- Holds a captive M12 x 60 cap screw that blocks a scissor lift during service. Run in, the screw crosses the track in front of a roller; run back, it is parked.
- Datum: outer face of a steel channel's web, 4 mm thick, with a 12.5 mm hole on the screw's axis. The track lies behind the web.
- Run in, the screw must reach at least 15 mm into the track. Parked, it must stay out of it.
- A cover panel stands 70 mm outside the web, with a 13 mm hole for the key. The screw's head is 18 mm wide and 12 high, so it cannot leave.
- Load: 840 N across the screw, about 14 mm inside the track.
- Used a few times a year. 200 pieces a year.

The web is too thin for an M12 thread, so a boss goes on its outside. It is turned from S235, which welds well, and tapped after welding so that heat cannot spoil the thread.

Length settles both positions. With a 36 mm boss the head stops where 24 mm of screw pass the datum: 4 mm in the web and 20 in the track. Run back until its head meets the panel, the screw ends about 2 mm inside the web's hole, out of the track.

The thread is 12 mm long, one diameter, and lies next to the channel. There the parked screw still fills it completely. The outer 24 mm are bored to 12.5 mm, so fewer turns of thread need cutting and the screw is kept roughly straight. The bore must not be shallower: the screw is threaded over only its last 36 mm, and the plain 24 mm under its head would jam in a longer thread before the head came home.

An outside diameter of 24 mm leaves almost 6 mm of wall and room for the weld.

The model, in FreeCAD:

```python
"""Service prop. A boss outside each lower channel. With the deck up, its screw is run home with a key through the cover panel, and
then stands across the track before the roller. Run back against the panel, it is parked and cannot drop out."""

import FreeCAD as App
import Part
from FreeCAD import Vector

PROP_D, PROP_L, PROP_TAP, PROP_BORE = 24, 36, 12, 12.5
UP = Vector(0, 0, 1)
DOWN = Vector(0, 0, -1)

prop = Part.makeCylinder(PROP_D / 2, PROP_L - 0.5)
prop = prop.fuse(Part.makeCone(PROP_D / 2, (PROP_D - 1) / 2, 0.5, Vector(0, 0, PROP_L - 0.5)))
prop = prop.cut(Part.makeCylinder(12 / 2, PROP_TAP, Vector(0, 0, 0), UP))
prop = prop.cut(Part.makeCylinder(PROP_BORE / 2, PROP_L - PROP_TAP, Vector(0, 0, PROP_L), DOWN))

result = prop.removeSplitter()
Part.show(result)
```
